A planetary reducer drives a carrier's wheel through spur gears, and this is the first of them. It sits on the reducer's splined shaft, ISO 14 8 × 36 × 40, against a 55 mm collar. Measured from that collar, it meshes from 0 to 44 mm with a 40-tooth gear of module 4, at 124 mm between centres. From 50 to 68 mm it runs in a ball bearing of 55 × 90 × 18 mm, which also keeps it against the collar. The shaft gives up to 1,100 N·m at 60 rpm, in both directions, in grease. Make 192 a year.

Centres of 124 mm at module 4 make 62 teeth together, so this gear has 22. At peak the teeth carry 1,100 N·m / 44 mm = 25 kN, or 142 N/mm² over face width and module before any tooth-form factor. That calls for hard flanks on a tough core: 16MnCr5, turned, broached, hobbed and case-hardened, with bore and journal ground afterwards.

The spline runs the full 68 mm. Eight flanks, 2 mm high at 19 mm radius, are then pressed with about 54 MPa. Under the tooth roots, at 78 mm, 19 mm of steel remain over the spline.

A 62 mm shoulder, 6 mm long, holds the bearing's inner ring off the teeth. The journal is ground 0.015 mm over 55 mm, so the ring is a press fit and cannot creep. A relief of 54.4 mm diameter, 2 mm long, lets the grinding wheel run out beside the shoulder.

CAD program (build123d, mm):

```python
"""Pinion."""

import math
from functools import cache
from build123d import *

LEAD_IN = 1
MODULE = 4
PINION_TEETH = 22
BACKLASH = 0.3
GEAR_W = 44
PINION_BEARING, PINION_SHOULDER = (55, 90, 18), (62, 6)  # DIN 625: 6011
SPLINES, SHAFT_D, SPLINE_D, SPLINE_W = 8, 36, 40, 7  # ISO 14: 8 x 36 x 40
UP = (Align.CENTER, Align.CENTER, Align.MIN)


def round_step(d, z0, z1, spots=((0, 0),), mode=Mode.ADD):
    """A cylinder along Z from z0 to z1, at each spot."""
    with Locations(*[(x, y, min(z0, z1)) for x, y in spots]):
        Cylinder(d / 2, abs(z1 - z0), align=UP, mode=mode)


def bore(d, z0, z1, spots=((0, 0),)):
    round_step(d, z0, z1, spots, Mode.SUBTRACT)


def rims(part, d, *zs):
    """The round edges of that diameter at those heights."""
    return [e for e in part.edges().filter_by(GeomType.CIRCLE) if abs(2 * e.radius - d) < 0.01 and any(abs(e.arc_center.Z - z) < 0.01 for z in zs)]


def splined(play, z):
    """The outline of the straight-sided spline at height z, with that play off it."""
    with BuildSketch(Plane.XY.offset(z), mode=Mode.PRIVATE) as outline:
        with PolarLocations(0, SPLINES // 2, angular_range=180):
            Rectangle(SPLINE_D - 10 * play, SPLINE_W - play)
        Circle((SHAFT_D - play) / 2)
    return outline.sketch


def toothed(module, teeth, z, backlash=BACKLASH):
    """The outline of a 20 degree involute spur gear at height z, with a tooth on +X."""
    pitch_r, pressure = module * teeth / 2, math.radians(20)
    base_r, tip_r, root_r = pitch_r * math.cos(pressure), pitch_r + module, pitch_r - 1.25 * module
    involute = lambda a: math.tan(a) - a
    half = lambda r: (math.pi * module - backlash) / (4 * pitch_r) + involute(pressure) - involute(math.acos(min(base_r / r, 1)))
    low_r = max(base_r, root_r)
    foot = 0.3 * module * (low_r - root_r > 0.55 * module)  # The fillet that a hob leaves under the base circle
    at = lambda r, side, more=0: Vector(r, 0).rotate(Axis.Z, side * math.degrees(half(r) + more / r))
    tooth = [Edge.make_three_point_arc(at(tip_r, -1), (tip_r, 0), at(tip_r, 1)), Edge.make_line(at(root_r, 1, foot), at(root_r, -1, foot).rotate(Axis.Z, 360 / teeth))]
    for side in (-1, 1):
        tooth += [Edge.make_three_point_arc(at(a, side), at((a + b) / 2, side), at(b, side)) for a, b in ((low_r, pitch_r), (pitch_r, tip_r))]
        if root_r < low_r:
            tooth.append(Edge.make_line(at(root_r + 1.8 * foot, side), at(low_r, side)))
        if foot:
            tooth.append(Edge.make_tangent_arc(at(root_r + 1.8 * foot, side), -at(root_r, side), at(root_r, side, foot)))
    face = Face(Wire([edge.rotate(Axis.Z, 360 * k / teeth) for k in range(teeth) for edge in tooth]))
    return (face if face.normal_at().Z > 0 else -face).translate((0, 0, z))


JOURNAL_D, JOURNAL_Z, JOURNAL_RELIEF = PINION_BEARING[0] + 0.015, GEAR_W + PINION_SHOULDER[1], (54.4, 2)
PINION_L = JOURNAL_Z + PINION_BEARING[2]


@cache
def make_pinion():
    """Splined on the reducer's shaft; its journal (k6) runs in a bearing in the gear case, which keeps it against the shaft's collar."""
    with BuildPart() as gear:
        extrude(toothed(MODULE, PINION_TEETH, 0), amount=GEAR_W)
        round_step(PINION_SHOULDER[0], GEAR_W, JOURNAL_Z)
        round_step(JOURNAL_RELIEF[0], JOURNAL_Z, PINION_L)
        round_step(JOURNAL_D, JOURNAL_Z + JOURNAL_RELIEF[1], PINION_L)
        bore(SHAFT_D, 0, PINION_L)
        chamfer(rims(gear, SHAFT_D, 0) + rims(gear, JOURNAL_D, PINION_L), LEAD_IN)
        extrude(splined(0, 0), amount=PINION_L, mode=Mode.SUBTRACT)
    return gear.part


result = make_pinion()
```
